Turned by a wet or gloved hand with up to 3 N m, this collar locks a 32 mm sliding tube, 32.14 mm over its paint, in the 38 mm tube below it. Heights are from the 38 mm tube's mouth: a fixed sleeve there carries a right-hand trapezoidal thread, 42 × 3 mm with 30 degree flanks and 0.85 mm deep, centred from 1.5 to 10.5 mm, and ends at 12 mm; above it a split ring shows a cone of 35 degrees a side, 38.2 mm across at 17.5 mm and 34.0 mm at 20.5 mm, which the collar must push down with some 200 to 350 N. It should hide two notches that reach 8.5 mm below the mouth, let the tube slide freely when slack, and survive outdoors; we need 50,000 a year.

The collar is a nut with a cone in its roof, injection moulded in PA6 in one piece, thread included. The thread ridge is 0.85 mm deep with 30 degree flanks, so the moulding can be stripped off its core with about 0.85 / 20.35 = 4% of stretch. That saves an unscrewing core. The ridge overlaps the sleeve's thread by 0.65 mm.

The cone has the ring's 35 degrees and ends in a 33.2 mm hole, 0.5 mm a side clear of the painted tube. A lead of 3 mm on about 41 mm diameter is 1.3 degrees, so the collar stays where it is left.

The skirt reaches 10 mm below the mouth and covers the notches. Outside, eight grooves 6.5 mm wide leave ribs standing 1.5 mm proud, 49 mm across, for a wet hand. Ribs and grooves run along the mould's pull and carry 0.6 degrees of draft.

The part in FreeCAD (millimetres):

```python
"""Lower collar."""

from math import radians, tan
import FreeCAD as App
import Part
from FreeCAD import Vector

DRAFT, CORE_DRAFT = 0.6, 1  # degrees; more where a thread strips off
SLOPE = tan(radians(DRAFT))
MIDDLE_D = 32
COLLAR_LOW, COLLAR_TOP, COLLAR_SHOULDER, RIB_SHOULDER = -10, 24, 16.5, 18.5
COLLAR_BODY, COLLAR_RIB, COLLAR_LIP, COLLAR_GAP = 7, 8.5, 1.8, 0.6
RIBS, GROOVE_W = 8, 6.5
LOWER_TURN = 5
THREAD, PITCH, TURNS, FLANK = 5, 3, 3, 30  # moulded trapezoidal thread 42 x 3
THREAD_LOW, THREAD_DEPTH, THREAD_CREST, THREAD_PLAY = 1.5, 0.85, 0.9, 0.2
SLEEVE_H = 12
COLLAR_ROOF = 15.5
CONE_ANGLE = 35
RING_CREST = 16.5
RING_T = 3.8

ORIGIN, Z_AXIS = Vector(0, 0, 0), Vector(0, 0, 1)


def revolved(*profile):
    """A (radius, height) profile revolved about Z."""
    points = [Vector(x, 0, z) for x, z in profile]
    return Part.Face(Part.makePolygon(points + points[:1])).revolve(ORIGIN, Z_AXIS, 360)


def cone(r, z):
    """A point of the cone between grip ring and collar."""
    return r + RING_T - (z - RING_CREST) * tan(radians(CONE_ANGLE)), z


def thread(crest, root, low):
    """A right-hand ridge that starts on +Y at height low, and is sunk a little into the wall at its root."""
    foot = root + (root - crest) / 2
    tip = THREAD_CREST / 2
    base = tip + abs(foot - crest) * tan(radians(FLANK))
    points = [Vector(x, 0, z) for x, z in [(foot, -base), (crest, -tip), (crest, tip), (foot, base)]]
    profile = Part.makePolygon(points + points[:1])
    helix = Part.Wire(Part.makeHelix(PITCH, PITCH, crest).Edges)
    turn = helix.makePipeShell([profile], True, True).rotated(ORIGIN, Z_AXIS, 90)
    return [turn.translated(Vector(0, 0, low + k * PITCH)) for k in range(TURNS)]


inner_d = MIDDLE_D
turn = LOWER_TURN

r = inner_d / 2
body, rib, bore = r + COLLAR_BODY, r + COLLAR_RIB, r + THREAD + THREAD_PLAY
lean = (RIB_SHOULDER - COLLAR_LOW) * SLOPE
throat = RING_CREST + (RING_T - COLLAR_GAP) / tan(radians(CONE_ANGLE))

# Grip ribs, with grooves between them; the seam of the revolved faces falls in a groove
nut = revolved(
    (0, COLLAR_LOW), (rib, COLLAR_LOW), (rib - lean, RIB_SHOULDER), (r + COLLAR_LIP, COLLAR_TOP - 1), (0, COLLAR_TOP - 1)
).rotated(ORIGIN, Z_AXIS, 180 / RIBS)
low_w = GROOVE_W / 2
top_w = low_w + (COLLAR_TOP - COLLAR_LOW) * SLOPE
section = [
    Vector(body - COLLAR_BODY, y, z)
    for y, z in [(-low_w, COLLAR_LOW), (low_w, COLLAR_LOW), (top_w, COLLAR_TOP), (-top_w, COLLAR_TOP)]
]
groove = Part.Face(Part.makePolygon(section + section[:1])).extrude(Vector(2 * COLLAR_BODY, 0, 0))
grooves = [groove.rotated(ORIGIN, Z_AXIS, (k + 0.5) * 360 / RIBS) for k in range(RIBS)]
nut = nut.cut(grooves)

# Body with its conical top
nut = nut.fuse(
    revolved((0, COLLAR_LOW), (body, COLLAR_LOW), (body - lean, COLLAR_SHOULDER), (r + COLLAR_LIP, COLLAR_TOP), (0, COLLAR_TOP))
)

# Skirt, cone and throat
nut = nut.cut(
    revolved(
        (0, COLLAR_LOW),
        *[(bore + (SLEEVE_H / 2 - z) * tan(radians(CORE_DRAFT)), z) for z in (COLLAR_LOW, COLLAR_ROOF)],
        (r + RING_T + 0.3, COLLAR_ROOF),
        cone(r, RING_CREST - 0.3),
        cone(r, throat),
        (r + COLLAR_GAP, COLLAR_TOP),
        (0, COLLAR_TOP),
    )
).removeSplitter()

# Thread, shallow enough to strip off its core; its upper flank bears on the sleeve's
ridge = thread(bore - THREAD_DEPTH, bore, THREAD_LOW - THREAD_CREST - (THREAD_DEPTH - THREAD_PLAY) * tan(radians(FLANK)))
nut = nut.fuse([part.rotated(ORIGIN, Z_AXIS, -turn) for part in ridge])

result = nut
Part.show(result)
```
